This plate carries the four motors of a guarded quadcopter and guards its 63.5 mm propellers from below. We need 200 a year.

Datum: frame centre, x and y square to the sides.
- Rotor axes: (±41.4, ±41.4) mm.
- Pillars above, 4.8 mm across with M3 threads: three per rotor, 36.5 mm from its axis, one outward and one 90° to either side. Their screws have 5.7 mm heads.
- Motors: 18.5 mm across, four M2 screws on a 9 or 12 mm circle, 4 mm clear hole for the shaft clip.
- Circuit board: M2, squares of 16, 20 and 25.5 mm, sides along x and y.
- Ties: 2.8 mm holes on both axes, 23.7 and 44 mm out.

Loads: 4 N thrust per motor; on the outward half of each propeller's guard, 50 N sideways or 45 N vertically. Use is dry. Keep it light, with stiff motor seats. Our shop cuts no carbon laminate.

Stiff seats at low weight settle the sheet: 3 mm phenolic laminate, about 30 g. Glass-epoxy of 3 mm would add 9 g; at 2 mm it would save 4 g but be some 15 % less stiff.

Each motor gets an 18 mm pad on four spokes, 3.8 mm wide. Three end under pillars and the fourth runs into a strut to the hub. The two screw circles differ by 1.5 mm in radius, so round holes on one line would overlap; four radial slots, 2.2 mm wide, serve both.

The rings are 3.8 mm bands. Over the 57.3 mm between pillars, 45 N gives 45 × 57.3 / 8 = 322 N mm, or 57 MPa, and about 75 MPa beside a screw hole. I allow 85 MPa, so this needs a test.

The plate is drilled, then routed with a 2 mm bit. Inside corners are 1.1 mm in radius, 2 mm at the pads. The thinnest web, between board holes, is 0.63 mm.

The model, in CadQuery:

```python
"""Motor plate, modelled upside down: in use the face at z = 0 is on top and the pillars stand on it."""

import cadquery as cq
from math import acos, cos, degrees, hypot, radians, sin, sqrt

MOTOR_T = 3
CORNER_R = 1.1  # inside corners, just over the router bit's radius
ROTORS = 4
DIAGONAL = 45
WHEELBASE = 117
OPENING_D = 67  # the clear circle for a propeller: no boss, standoff or screw head reaches into it
BAND = 3.8
BOSS_D = 6
ROTOR_R = WHEELBASE / 2
POST_R = (OPENING_D + BOSS_D) / 2  # the middle of the band
RING_R = POST_R + BAND / 2
RING_BORE = 2 * POST_R - BAND
POST_ANGLES = (-90, 0, 90)  # from the outward direction
BOSSES = 4
POST_HOLE_D = 3.2  # M3 clearance, ISO 273 fine
HOLE_LEAD = 0.3  # lead-in under the screw head
SIDE_ANGLE = 45  # the middle of a side, from a rotor
BRIDGE_R = RING_BORE / 2
BRIDGE_LEAN = degrees(acos(ROTOR_R * sin(radians(SIDE_ANGLE)) / (RING_R + BRIDGE_R)))
RING_SWEEP = 90 + SIDE_ANGLE - BRIDGE_LEAN  # from the outward direction to where a bridge begins
HUB_D = 22
HUB_BORE = 12
STRUT_W = 5.2
WEB_BORE = 43
WEB_D = 51
BOARD_SQUARES = (16, 20, 25.5)  # flight controller and video board patterns
M2_HOLE_D = 2.2  # M2 clearance, ISO 273 fine
EYELET_AT = (23.7, 44)
EYELET_D = 6.6
EYELET_HOLE_D = 2.8
SPOKE_W = BAND
PAD_D = 18
PAD_BLEND = 2  # where a spoke meets the pad
PAD_BORE = 4  # clears the clip on the motor's shaft
MOTOR_CIRCLES = (9, 12)  # 4 x M2 motor faces; one slot serves both circles
MOTOR_SCREWS = 4
SLOT_ANGLE = 45  # from a spoke


def polar(radius, angle, about=(0, 0)):
    return about[0] + radius * cos(radians(angle)), about[1] + radius * sin(radians(angle))


ROTOR_ANGLES = [DIAGONAL + 360 / ROTORS * k for k in range(ROTORS)]
ROTOR_AXES = [polar(ROTOR_R, a) for a in ROTOR_ANGLES]
BRIDGES = [polar(RING_R + BRIDGE_R, a + RING_SWEEP, axis) for a, axis in zip(ROTOR_ANGLES, ROTOR_AXES)]
POSTS = [polar(POST_R, a + b, axis) for a, axis in zip(ROTOR_ANGLES, ROTOR_AXES) for b in POST_ANGLES]
BOARD_HOLES = [polar(side / sqrt(2), a) for a in ROTOR_ANGLES for side in BOARD_SQUARES]
EYELETS = [polar(r, a + SIDE_ANGLE) for a in ROTOR_ANGLES for r in EYELET_AT]


def discs(radius, points=((0, 0),)):
    """Discs of the plate's thickness."""
    return cq.Workplane("XY").pushPoints(list(points)).circle(radius).extrude(MOTOR_T)


def cross(length, width):
    """Two crossed bars along the diagonals."""
    bar = cq.Workplane("XY").rect(length, width).extrude(MOTOR_T)
    return bar.union(cq.Workplane("XY").rect(width, length).extrude(MOTOR_T)).rotate((0, 0, 0), (0, 0, 1), DIAGONAL)


def sharp_corners(body):
    """The upright edges at which an outline turns abruptly."""

    def is_sharp(edge):
        faces = edge.ancestors(body.val(), "Face").Faces()
        a, b = (face.normalAt(edge.Center()) for face in (faces[0], faces[-1]))
        return degrees(a.getAngle(b)) > 1

    return body.edges("|Z").filter(is_sharp)


bosses = discs(
    BOSS_D / 2,
    [polar(POST_R, DIAGONAL + 360 / BOSSES * k, axis) for axis in ROTOR_AXES for k in range(BOSSES)],
).cut(discs(BRIDGE_R + BAND / 2, BRIDGES))  # beside a bridge, a boss stands out inward only

# Outline: four rings, joined by four hollow bridges
outline = cq.Workplane("XY").moveTo(*polar(RING_R, ROTOR_ANGLES[0] - RING_SWEEP, ROTOR_AXES[0]))
for k, (a, axis, bridge) in enumerate(zip(ROTOR_ANGLES, ROTOR_AXES, BRIDGES)):
    next_axis = ROTOR_AXES[(k + 1) % ROTORS]
    outline = outline.threePointArc(polar(RING_R, a, axis), polar(RING_R, a + RING_SWEEP, axis)).threePointArc(
        polar(BRIDGE_R, a + SIDE_ANGLE + 180, bridge),
        polar(RING_R, a + 360 / ROTORS - RING_SWEEP, next_axis),
    )
plate = outline.close().extrude(MOTOR_T)

# Windows: all that lies between rings, bridges, web ring, struts and hub
windows = (
    discs(hypot(ROTOR_R, POST_R))
    .cut(discs(BRIDGE_R + BAND, BRIDGES))
    .cut(discs(WEB_D / 2))
    .union(discs(WEB_BORE / 2))
    .cut(discs(RING_R, ROTOR_AXES))
)
plate = (
    plate.cut(windows)
    .union(cross(WEB_D, STRUT_W))
    .union(discs(HUB_D / 2))
    .union(discs(EYELET_D / 2, EYELETS))
)

# Standoff bosses and the bores of the rings
plate = plate.union(bosses).cut(discs(RING_BORE / 2, ROTOR_AXES))

# Motor seats: the spokes and pads
seat = (
    cross(2 * POST_R, SPOKE_W)
    .union(discs(PAD_D / 2))
    .edges("|Z")
    .filter(lambda e: hypot(e.Center().x, e.Center().y) < PAD_D)
    .fillet(PAD_BLEND)
)
for x, y in ROTOR_AXES:
    plate = plate.union(seat.translate((x, y, 0)))

plate = sharp_corners(plate).fillet(CORNER_R)
plate = plate.cut(discs(HUB_BORE / 2))

# Holes for pillar screws, board and ties. The screw heads bear on the upper face, the underside in use.
plate = (
    plate.faces(">Z")
    .workplane(origin=(0, 0, MOTOR_T))
    .pushPoints(POSTS)
    .cskHole(POST_HOLE_D, POST_HOLE_D + 2 * HOLE_LEAD, 90)
    .pushPoints(BOARD_HOLES)
    .hole(M2_HOLE_D)
    .pushPoints(EYELETS)
    .hole(EYELET_HOLE_D)
)

# Motor faces: a bore for the shaft's clip and four radial slots in each pad
inner, outer = (d / 2 for d in MOTOR_CIRCLES)
motor_face = (
    cq.Workplane("XY")
    .circle(PAD_BORE / 2)
    .polarArray((inner + outer) / 2, DIAGONAL + SLOT_ANGLE, 360, MOTOR_SCREWS)
    .slot2D(outer - inner + M2_HOLE_D, M2_HOLE_D)
    .extrude(MOTOR_T)
)
for x, y in ROTOR_AXES:
    plate = plate.cut(motor_face.translate((x, y, 0)))

result = plate
```
